Four beams form the deck of a robot cell; please design one that serves in all four places. It spans 1,440 mm between two frame rails that are 80 mm high, flush with them at top and bottom. The rails have 8 mm slots 20 and 60 mm below their top, and standard brackets with M8 screws on a 40 mm grid. On top, conveyor feet (M6) and a robot's mounting plate (M8) must be fixed at places that fitters may still shift along the beam. A sheet hangs from the underside on M6 screws. The worst load is 1.8 kN down, 515 mm from one end, when the robot swings at full stretch. Sag there should stay below 1 mm. Dry hall, 96 a year.

Fixings that may shift along the beam call for slots, so this is a length of slotted 80 x 80 profile in 6063, sawn to 1,440 mm and anodised. Nothing is drilled. Slot nuts take the M6 and M8 screws on top and below, and the 40 mm grid matches the rails' brackets.

Sag decides the width. The section has a second moment of about 1.7 million mm⁴. As a simply supported beam it gives 1,800 x 925² x 515² / (3 x 69,000 x 1.7 million x 1,440) = 0.8 mm. A 40 x 80 profile on edge has about 1.0 million and would sag 1.4 mm.

One side face has its slots closed by a skin of 1.8 mm. The brackets go on the opposite side.

The part in FreeCAD (millimetres):

```python
"""Deck beam."""

import FreeCAD as App
import Part
from FreeCAD import Vector

SIDES = (-1, 1)
CELL = 40  # grid of the profile
POST = 2 * CELL
SLOT, LIP, SLOT_DEEP, SLOT_WIDE, CORE = 8, 4.5, 12.2, 20, 6.8
HALF = 760  # half the cell's width and length
INSIDE = HALF - CELL  # middle to the rails
Z = Vector(0, 0, 1)


def outline(points):
    points = [Vector(*p) for p in points]
    return Part.Face(Part.makePolygon(points + points[:1]))


def slot_points(closed=False):
    """A T-slot in a face that lies on y = 0, with the metal below it."""
    mouth = [(SLOT / 2, -1.8 if closed else 1), (SLOT / 2, -LIP), (SLOT_WIDE / 2, -LIP), (SLOT_WIDE / 2, -7), (4.8, -SLOT_DEEP)]
    return mouth + [(-x, y) for x, y in mouth[::-1]]


def profile_bar(cells, smooth, length):
    """One or two cells wide (x) and two high (y); smooth closes the slots of the +x face."""
    xs, ys = [(k - (cells - 1) / 2) * CELL for k in range(cells)], [-CELL / 2, CELL / 2]
    reach = cells * CELL / 2
    arm = [(reach - 13.5, -11.5), (reach - 8.5, -7), (reach - 3, -7), (reach - 3, 7), (reach - 8.5, 7), (reach - 13.5, 11.5)]
    quarter = arm + [(11.5, 11.5)] if cells == 2 else arm
    void = [App.Rotation(Z, a).multVec(Vector(*p)) for a in range(0, 360, 180 // cells) for p in quarter]

    body = Part.makeBox(cells * CELL, POST, length, Vector(-reach, -POST / 2, 0))
    body = body.makeFillet(3, [e for e in body.Edges if e.BoundBox.ZLength > length / 2])

    cuts = [outline(void).extrude(Z * length)]
    cuts += [Part.makeCylinder(CORE / 2, length, Vector(x, y, 0)) for x in xs for y in ys]

    slot = outline(slot_points()).extrude(Z * length)
    places = [(x, s * CELL, 90 - 90 * s) for x in xs for s in SIDES] + [(-reach, y, 90) for y in ys]
    slots = [(slot, place) for place in places]
    side_slot = outline(slot_points(smooth)).extrude(Z * length)
    slots += [(side_slot, (reach, y, -90)) for y in ys]
    for shape, (x, y, angle) in slots:
        cuts.append(shape.transformed(App.Placement(Vector(x, y, 0), App.Rotation(Z, angle)).toMatrix()))
    return body.cut(cuts)


cells = 2
smooth = True
length = 2 * INSIDE

result = profile_bar(cells, smooth, length)
Part.show(result)
```
